- A camera unit of up to 1.5 kg hangs from this piece, and this piece rests on four rubber dampers.
- Datum: the camera's vertical pan axis; x and y are level.
- Dampers: M3 threads at x, y = ±35.5, each 10 mm across.
- The motor housing below has a flat top, 62 mm across, with four M2.5 threads on a 56 mm circle, at 45° to x.
- A slip ring drops in from above: 12.5 mm body, 24 mm flange, three M2 screws on an 18 mm circle. There is no room for nuts under it, because an encoder lies there.
- Motor and encoder leads pass at (0, ±19) in bushes for a 7 mm hole.
- The whole unit is fitted from below through a 96 mm square opening.
- Shock: 15 g, which is 220 N along the axis.
- One per aircraft, 200 a year.

All the interfaces lie in one plane, so this is a flat plate: 2 mm aluminium 5052-H32, laser-cut and tumbled.

It is 84 mm square with 6 mm corners, which covers the dampers and leaves 6 mm on each side in the 96 mm opening.

Under shock each corner carries 55 N from a damper to a housing screw 22 mm further in. Across the corner about 60 mm of plate resists that: 55 × 22 / (60 × 2² / 6) ≈ 30 MPa, far below yield at about 190 MPa.

The slip ring's three M2 holes are tapped in the plate itself, since nuts have no room. 2 mm gives five turns of thread, enough for an 8 g part of this kind. The centre hole is 12.8 mm. Dampers and housing get clearance holes of 3.4 and 2.9 mm, and the leads two of 7 mm.

The part in build123d (millimetres):

```python
"""Damper plate."""

import math
from build123d import *

THROUGH = (-100, 100)
DAMPER_SPOTS = [(x, y) for x in (-35.5, 35.5) for y in (-35.5, 35.5)]
LID_T = 2
LEAD_HOLE_D, LEAD_HOLES = 7, [(0, 19), (0, -19)]  # encoder and motor leads
LID_SCREW_R = 28
SLIP_RING_SCREW_R = 9


def patch(xs, ys, r=0, grow=0):
    with BuildSketch() as sketch:
        with Locations((sum(xs) / 2, sum(ys) / 2)):
            Rectangle(abs(xs[1] - xs[0]) + 2 * grow, abs(ys[1] - ys[0]) + 2 * grow)
        if r:
            fillet(sketch.vertices(), r + grow)
    return sketch.sketch


def centred(width, length, r=0, at=(0, 0)):
    return patch((at[0] - width / 2, at[0] + width / 2), (at[1] - length / 2, at[1] + length / 2), r)


def discs(d, spots=((0, 0),)):
    with BuildSketch() as sketch:
        with Locations(*spots):
            Circle(d / 2)
    return sketch.sketch


def ring_of(r, count, start=0):
    return [(r * math.cos(a), r * math.sin(a)) for a in (math.radians(start + 360 * k / count) for k in range(count))]


def pad(sketch, z0, z1, on=Plane.XY, mode=Mode.ADD):
    return extrude(on.offset(z0) * sketch, z1 - z0, dir=on.z_dir, mode=mode)


def pocket(sketch, z0=THROUGH[0], z1=THROUGH[1], on=Plane.XY):
    pad(sketch, z0, z1, on, Mode.SUBTRACT)


def bore(d, z0=THROUGH[0], z1=THROUGH[1], spots=((0, 0),), on=Plane.XY):
    pocket(discs(d, spots), z0, z1, on)


tapped = True

side = 2 * DAMPER_SPOTS[-1][0] + 13
with BuildPart() as plate:
    pad(centred(side, side, 6), 0, LID_T)
    bore(12.8)
    bore(3.4, spots=DAMPER_SPOTS)
    bore(2.9, spots=ring_of(LID_SCREW_R, 4, 45))
    bore(LEAD_HOLE_D, spots=LEAD_HOLES)
    if tapped:
        bore(2, spots=ring_of(SLIP_RING_SCREW_R, 3, 60))

result = plate.part
```
